The front axle beam of a low vehicle rocks on a 30 mm pin held by two bearing blocks. This part is the seat for those blocks in the welded frame. It lies on a 4 mm base plate, between two cross webs whose faces are 212 mm apart.

Take the point under the pivot as datum, with x along the pin. The blocks stand at x = ±46.2. Each has two M10 × 30 screws at y = ±44, through a foot 19 thick and 116 long, and an 8 mm dowel at y = 0. Two rubber buffers with M8 × 10 studs stand at y = ±100. At the end of its 3° swing, the beam's steel heel, 25 wide, strikes the seat at x = 0, y = ±62. The pivot carries up to 7.2 kN. 200 a year.

The base plate is too thin for M10 threads or a press-fitted dowel, so the seat is a 12 mm S355 plate. The M10 screws reach 30 − 19 = 11 mm into it.

It is 211.5 long, which all but fills the space between the webs, so both ends can be welded and the pivot's load goes straight into the webs. At a full 212 it would have no play there, and a plate cut a little long wouldn't drop in. The welds bridge the gaps, 0.25 at each end. Its width of 152 carries the blocks' feet, which end 58 from the middle, with 18 to spare. The heel strikes 62 from the middle, in line with the buffers, where the plate runs on to 124. The buffers stand further out, but they need only a narrow tongue, 44 wide and 248 over both ends. Full width out there would be dead weight.

The outline is laser-cut. The threads and the two 7.98 dowel holes are made after welding, in the frame's jig, because welding heat would move them and tilt the pivot. By then the base plate, which comes without holes here, shuts them from below. The M10 screws end 1 mm above it, but a tap leaves about two threads, 3 mm, unfinished, so the screws would jam before they clamp the blocks. All six threaded holes are therefore drilled and tapped on through the base plate, 16 deep in all.

CAD program (build123d, mm):

```python
"""Beam pad."""

from build123d import *

PLATE = 4
THICK = 12
CROSS_Y = 372
PLAY = 0.2
BEAM_Y = -480
BUFFER_AT = 100
PAD_HALF = 76
END_GAP = 0.25  # to each web, so that the plate drops in; the welds bridge it
TONGUE = (44, 248)
BOSS_L = 70
BUSH_WALL = 2
BLOCK_T = 18
BLOCK_BOLTS = 88
BLOCK_GAP = BOSS_L + 2 * BUSH_WALL + 2 * PLAY
DOWEL_SEAT = 7.98
SIDES = (1, -1)
UNDER = (Align.CENTER, Align.CENTER, Align.MAX)
CUT = Mode.SUBTRACT


def square_of(w, h=None, at=(0, 0)):
    return [(at[0] + a * w / 2, at[1] + b * (h or w) / 2) for a in SIDES for b in SIDES]


def drill(points, d, top, depth=None):
    """Holes downward from z = top in the piece being built."""
    with Locations(*[(x, y, top) for x, y in points]):
        Cylinder(d / 2, depth or 400, align=UNDER, mode=CUT)


BLOCK_TAPS = square_of(BLOCK_GAP + BLOCK_T, BLOCK_BOLTS)
BLOCK_DOWELS = [(s * (BLOCK_GAP + BLOCK_T) / 2, 0) for s in SIDES]
BUFFER_TAPS = [(0, s * BUFFER_AT) for s in SIDES]


def pivot_pad(outline):
    with BuildPart() as pad:
        with BuildSketch():
            Polygon(*outline, *[(x, -y) for x, y in outline[::-1]], align=None)
            RectangleRounded(*TONGUE, 12)
        extrude(amount=THICK)
        drill(BLOCK_TAPS, 10, THICK)  # these and the buffers' are drilled and tapped after welding, on through the base plate
        drill(BLOCK_DOWELS, DOWEL_SEAT, THICK)
        drill(BUFFER_TAPS, 8, THICK)
    return pad.part


reach = -CROSS_Y - PLATE / 2 - BEAM_Y - END_GAP

result = pivot_pad([(-reach, -PAD_HALF), (reach, -PAD_HALF)])
```
